Below its blades, a turbo pump's rotor has four plain discs that drag gas towards the outlet. This part guides the gas past them. The discs are one piece with the rotor, so two of these parts close round it in each of four layers.
- Layers repeat every 5.5 mm. Measured from a layer's underside, its disc lies from 0.3 to 1.8 mm; the next layer's disc starts at 5.8 mm.
- Discs: 64 mm across, on a 26 mm hub, at 80,000 rpm, anticlockwise from above. They must clear the fixed faces by 0.3 mm.
- Gas comes down past a disc's rim, goes inward under that disc, down along the hub, and outward over the next disc.
- A warm sleeve of 71 mm bore shrinks round the layers and must shut their joints.
- Clean vacuum; parts are washed.
- 4,000 a year, all alike.

A layer between two discs needs a pumping face above and below, so I mill a half ring from 6061-T6 plate, underside first, then turn it over.

A recess in the underside, 2.1 mm deep and 68 mm across, takes the 1.5 mm disc with 0.3 mm on either side. It leaves 2 mm round the disc's rim for the gas, and the 30 mm bore leaves 2 mm round the hub.

Both faces have spiral grooves, 4 mm wide and 1.2 mm deep, so one cutter width makes them. At 5 mm pitch the walls between them are 1 mm. The web is 3.4 mm thick, which leaves 3.4 - 2 x 1.2 = 1 mm where grooves cross.

There are eight spirals to a full circle. The pattern repeats after half a turn, so the grooves run on across the joint and one shape serves all eight places.

The outside is 71.04 mm, 0.04 mm more than the sleeve's bore, so the sleeve presses the halves together.

The part in CadQuery (millimetres):

```python
"""Drag stator."""

from math import cos, pi, radians, sin
import cadquery as cq

PRESS = 0.04
NEST_D = 71
STACK_BORE = 68
DRAG_H = 5.5
DRAG_BORE = 30
DISC_T = 1.5
DISC_GAP = 0.3
SPIRALS, SPIRAL_PITCH, SPIRAL_W, SPIRAL_DEPTH, SPIRAL_SWEEPS = 8, 5, 4, 1.2, (45, 45, 45, 45, 30)
DISC_ROOM = DISC_T + 2 * DISC_GAP


def polar(r, angle, center=(0, 0)):
    return (center[0] + r * cos(radians(angle)), center[1] + r * sin(radians(angle)))


def half_ring(outside, inside, height):
    ro, ri = outside / 2, inside / 2
    return (
        cq.Workplane("XY")
        .moveTo(ro, 0)
        .threePointArc((0, ro), (-ro, 0))
        .lineTo(-ri, 0)
        .threePointArc((0, ri), (ri, 0))
        .close()
        .extrude(height)
    )


def drag_spiral():
    """Middle line of a groove that runs outward anticlockwise: involute of a regular polygon."""
    corner_r = SPIRAL_PITCH / sin(pi / SPIRALS) / 2
    step = 360 / SPIRALS
    line = cq.Workplane("XY")
    for k, sweep in enumerate(SPIRAL_SWEEPS):
        corner = polar(corner_r, 90 + 180 / SPIRALS + step * k)
        r = (k + 2) * SPIRAL_PITCH
        start = step * k
        if k == 0:
            line = line.moveTo(*polar(r, start, corner))
        line = line.threePointArc(
            polar(r, start + sweep / 2, corner), polar(r, start + sweep, corner)
        )
    return line.wire()


groove = drag_spiral().offset2D(SPIRAL_W / 2).extrude(SPIRAL_DEPTH)

stator = half_ring(NEST_D + PRESS, DRAG_BORE, DRAG_H)
stator = stator.cut(cq.Workplane("XY").circle(STACK_BORE / 2).extrude(DISC_ROOM))
for k in range(SPIRALS):
    spiral = groove.rotate((0, 0, 0), (0, 0, 1), 360 / SPIRALS * k)
    stator = stator.cut(spiral.translate((0, 0, DISC_ROOM)))
    stator = stator.cut(spiral.rotate((0, 0, 0), (1, 0, 0), 180).translate((0, 0, DRAG_H)))

result = stator
```
